On a stage robot's lower leg, this part hides and shields the front of an ankle drive, and gives the leg its calf-like shape. From the knee axis, in the leg's middle plane: the shin is a plate 35 mm thick whose front edge lies 52 mm ahead at 190 mm down and 24 mm ahead at 350 mm down. Between them, 210 mm down, a drive of 95 mm lies across it in a ring 104 mm in diameter. To one side the drive reaches 46 mm from the middle plane, but beyond 36 mm it is only 81 mm in diameter. Each flank of the plate has an M3 thread 23 mm ahead, 285 mm down. A second drive of 95 mm lies 105 mm down and must stay free, as must the rods behind the leg. The legs pass each other closely, so keep within 60 mm of the middle plane. It only has to stand knocks and handling. Twenty are wanted a year.

Twenty a year won't pay for a mould, and the shape curves both ways, so I print it in PA12 with a 2 mm wall. It is a shell open to the rear, up to 106 mm wide and 67 mm ahead of the knee axis at its fullest, where it passes round the drive. From there it tapers toward the ankle. The upper edge slopes down to both sides, out of the way of the upper drive.

The two threads lie on one line across the leg. Screws there would hold the cover but let it rock. Two ribs in the middle plane therefore reach back to the plate's front edge, 190 and 350 mm down, above and below the screws, with 0.15 mm of air for print scatter.

The screws sit at the bottom of 10 mm posts that run from the skin to the plate, so the thin wall isn't pulled inward when they are tightened. The cover is symmetric and fits either leg.

CAD program (build123d, mm):

```python
"""Shin cover."""

import math
from collections import namedtuple
from functools import cache, partial
from build123d import *

SHIN = 420
WALL = 2  # printed covers
WAY = {"x": Vector(1, 0, 0), "y": Vector(0, 1, 0), "z": Vector(0, 0, 1)}
CLEARANCE = {2: 2.4, 2.5: 2.9, 3: 3.4, 4: 4.5, 5: 5.5, 6: 6.6, 8: 9}
COUNTERBORE = {"ISO4762": {2: 4.4, 2.5: 5.2, 3: 6.5, 4: 7.6, 5: 9.5, 6: 11, 8: 14}, "ISO7380": {3: 6.5, 4: 8, 5: 10.5, 6: 11.5, 8: 15}}


def across(axis, w):
    """The sketch plane square to an axis at w. Its coordinates are (y, z), (x, z) or (x, y)."""
    return {"x": Plane.YZ.offset(w), "y": Plane.XZ.offset(-w), "z": Plane.XY.offset(w)}[axis]


def shape(points, r=0):
    """A polygon with corners of radius r; a third number gives a corner its own radius."""
    corners = []
    for a, b, c in zip([points[-1], *points[:-1]], points, [*points[1:], points[0]]):
        at, radius = Vector(*b[:2]), b[2] if len(b) > 2 else r
        back, on = Vector(*a[:2]) - at, Vector(*c[:2]) - at
        half = math.radians(back.get_angle(on)) / 2
        if not radius or half > 1.5707:
            corners.append((at,))
            continue
        run = min(radius / math.tan(half), 0.48 * back.length, 0.48 * on.length)
        crown = at + (back.normalized() + on.normalized()).normalized() * (run * math.tan(half) * (1 / math.sin(half) - 1))
        corners.append((at + back.normalized() * run, crown, at + on.normalized() * run))
    return closed(corners)


def closed(corners):
    edges = []
    for this, following in zip(corners, [*corners[1:], corners[0]]):
        edges += [Edge.make_three_point_arc(*this)] if len(this) == 3 else []
        edges.append(Edge.make_line(this[-1], following[0]))
    return Face(Wire(edges))


def web(*eyes):
    """The outline stretched round circles (u, v, radius), given anticlockwise."""
    def normal(a, b):
        return math.atan2(b[1] - a[1], b[0] - a[0]) - math.acos((a[2] - b[2]) / math.dist(a[:2], b[:2]))
    corners = []
    for a, b, c in zip([eyes[-1], *eyes[:-1]], eyes, [*eyes[1:], eyes[0]]):
        start, sweep = normal(a, b), (normal(b, c) - normal(a, b)) % math.tau
        corners.append([Vector(b[0] + b[2] * math.cos(start + sweep * f), b[1] + b[2] * math.sin(start + sweep * f)) for f in (0, 0.5, 1)])
    return closed(corners)


def rect(u0, u1, v0, v1, r=0):
    return shape([(u0, v0), (u1, v0), (u1, v1), (u0, v1)], r)


def both(half):
    """A symmetric outline from its right half, given from the bottom up."""
    return [*half, *((-p[0], *p[1:]) for p in reversed(half))]


def pad(axis, w0, w1, *sketches, mode=Mode.ADD, at=Location()):
    """Extrudes sketches along an axis from w0 to w1."""
    way = (Rot(*at.orientation) * Pos(WAY[axis])).position
    extrude([s.moved(at * across(axis, min(w0, w1)).location) for s in sketches], amount=abs(w1 - w0), dir=way, mode=mode)


trim = partial(pad, mode=Mode.INTERSECT)


def chamfered(profile):
    """(radius, place) points of a turned profile that is given as (diameter, place) or (diameter, place, chamfer)."""
    points = [Vector(p[0] / 2, p[1]) for p in profile]
    out = []
    for k, (p, at) in enumerate(zip(profile, points)):
        out += [at + (points[n % len(points)] - at).normalized() * p[2] for n in (k - 1, k + 1)] if len(p) > 2 else [at]
    return [(p.X, p.Y) for p in out]


class Bolts(namedtuple("Bolts", "d length way head grip spots kind", defaults=["ISO4762"])):
    """A set of screws that point along way ("-x"), bear at the coordinate head and pass grip before their thread."""

    def places(self):
        ahead = WAY[self.way[1]] * (1 if self.way[0] == "+" else -1)
        return [Plane(across(self.way[1], self.head).from_local_coords(spot), z_dir=-ahead).location for spot in self.spots]

    def opposite(self):
        return self._replace(way=("+" if self.way[0] == "-" else "-") + self.way[1], head=-self.head)


def drilled(bolts, profile, at):
    hole = Solid.revolve(shape(chamfered(profile)).moved(Plane.XZ.location), 360, Axis.Z)
    add([hole.moved(at * place) for place in bolts.places()], mode=Mode.SUBTRACT)


def clear(bolts, sink=0, at=Location()):
    """Clearance holes for a set of screws, with counterbores sink deep."""
    d, wide = CLEARANCE[bolts.d], COUNTERBORE[bolts.kind][bolts.d]
    drilled(bolts, [(0, -bolts.grip), (d, -bolts.grip), (d, 0), *([(wide, 0), (wide, sink)] if sink else []), (0, sink)], at)


def inset(points, wall):
    """An anticlockwise polygon moved in by wall; wall may be a list, one for each side."""
    walls = wall if isinstance(wall, list) else [wall] * len(points)
    out = []
    for k, b in enumerate(points):
        at = Vector(*b[:2])
        before, after = (at - Vector(*points[k - 1][:2])).normalized(), (Vector(*points[(k + 1) % len(points)][:2]) - at).normalized()
        moved = at + (after * walls[k - 1] - before * walls[k]) / before.cross(after).Z
        out.append((moved.X, moved.Y, *b[2:]))
    return out


def even(rows, count):
    """Rows of numbers at even steps, on curves that pass through the given ones and never overshoot them."""
    steps = [math.hypot(b[0] - a[0], max(abs(v - u) for u, v in zip(a[1:], b[1:]))) for a, b in zip(rows, rows[1:])]
    rates = [[(v - u) / h for u, v in zip(a, b)] for a, b, h in zip(rows, rows[1:], steps)]
    slopes = [rates[0], *([2 * p * q / (p + q) if p * q > 0 else 0 for p, q in zip(a, b)] for a, b in zip(rates, rates[1:])), rates[-1]]
    out = []
    for i in range(count):
        s, k = i * sum(steps) / (count - 1), 0
        while k < len(steps) - 1 and s > steps[k]:
            s, k = s - steps[k], k + 1
        t, h = s / steps[k], steps[k]
        out.append([(1 + 2 * t) * (1 - t) ** 2 * a + t * (1 - t) ** 2 * h * p + t * t * (3 - 2 * t) * b + t * t * (t - 1) * h * q
                    for a, b, p, q in zip(rows[k], rows[k + 1], slopes[k], slopes[k + 1])])
    return out


def hull(axis, sections, r, wall=0, ruled=False):
    """A solid through sections (place, polygon) with rounded creases; with wall, the room inside it."""
    return Solid.make_loft([shape(inset(points, wall) if wall else points, r).outer_wire().moved(across(axis, w).location) for w, points in sections], ruled)


def posts(bolts, d, skin, long=120):
    """Screw posts from the frame out to a cover's skin."""
    post = Solid.make_cylinder(d / 2, long, Plane((0, 0, -bolts.grip)))
    add([solid for place in bolts.places() for solid in (post.moved(place) & skin).solids()])


def ribs(skin, xs, *sketches):
    """Ribs square to x, as far as they lie inside a cover's skin."""
    add([solid for x in xs for sketch in sketches for solid in (Solid.extrude(sketch.moved(across("x", x - WALL).location), (2 * WALL, 0, 0)) & skin).solids()])


SHIN_ROWS = [(-146, 46, -14, 40, -46, 9, -56), (-185, 52, -14, 48, -52, 11, -66), (-230, 53, -14, 48, -52, 12, -67), (-320, 44, -8, 37, -32, 11, -50), (-388, 32, -4, 27, -20, 9, -30)]


def shield(rows, wall, ruled):
    sections = [(z, both([(facet, front), (cx, cy), (half, rim, 0)])) for z, half, rim, cx, cy, facet, front in rows]
    return hull("z", sections, 3 if ruled else 12, wall and [wall, wall, -1, wall, wall, wall], ruled)


@cache
def shin_skin(wall=0):
    return shield(even(SHIN_ROWS, 9), wall, False)


def blended(r, *faces):
    """Sketches united, with a radius wherever they meet."""
    whole = faces[0].fuse(*faces[1:]).clean().faces()[0]
    old = [Vector(v) for face in faces for v in face.vertices()]
    return whole.fillet_2d(r, [v for v in whole.vertices() if min((Vector(v) - p).length for p in old) > 1e-4])


CRANK = 52
CRANK_UP = 65
LEVER = (-CRANK * math.cos(math.radians(CRANK_UP)), CRANK * math.sin(math.radians(CRANK_UP)))  # the shin's eye for the rod that bends the knee
SHIN_HALF = 17.6
ANKLE_DRIVE_Z = (-105, -210)
SHIN_RING = 104
KNEE_COVER_BOLTS, SHIN_COVER_BOLTS = (Bolts(3, 10, "-x", SHIN_HALF + 4, 4, [spot]) for spot in ((-51, -62), (-23, -285)))


@cache
def shin_outline():
    upper, lower = ANKLE_DRIVE_Z
    return blended(9, web((0, 0, 21), (*LEVER, 12)), web((0, 0, 22), (0, upper, 42)), web((0, upper, SHIN_RING / 2), (0, lower, SHIN_RING / 2)),
                   web((0, lower, 40), (0, -SHIN, 16)), web((*KNEE_COVER_BOLTS.spots[0], 6), (-25, -80, 12)))


def shin_rests(*zs):
    """Ribs that rest on the shin's front edge above and below a cover's screws, so that it can't rock on them."""
    return [(rect(-80, -10, z - 8, z + 8) - Pos(-0.15, 0) * shin_outline()).face() for z in zs]


with BuildPart() as cover:
    add(shin_skin())
    add(shin_skin(WALL), mode=Mode.SUBTRACT)
    trim("y", -90, 10, shape(both([(15, -370, 10), (24, -386, 4), (70, -386), (70, -190), (36, -174, 20), (20, -149, 14)])))
    ribs(shin_skin(WALL / 2), [0], *shin_rests(-190, -350))
    for bolts in (SHIN_COVER_BOLTS, SHIN_COVER_BOLTS.opposite()):
        posts(bolts, 10, shin_skin(WALL / 2))
        clear(bolts, sink=40)

result = cover.part
```
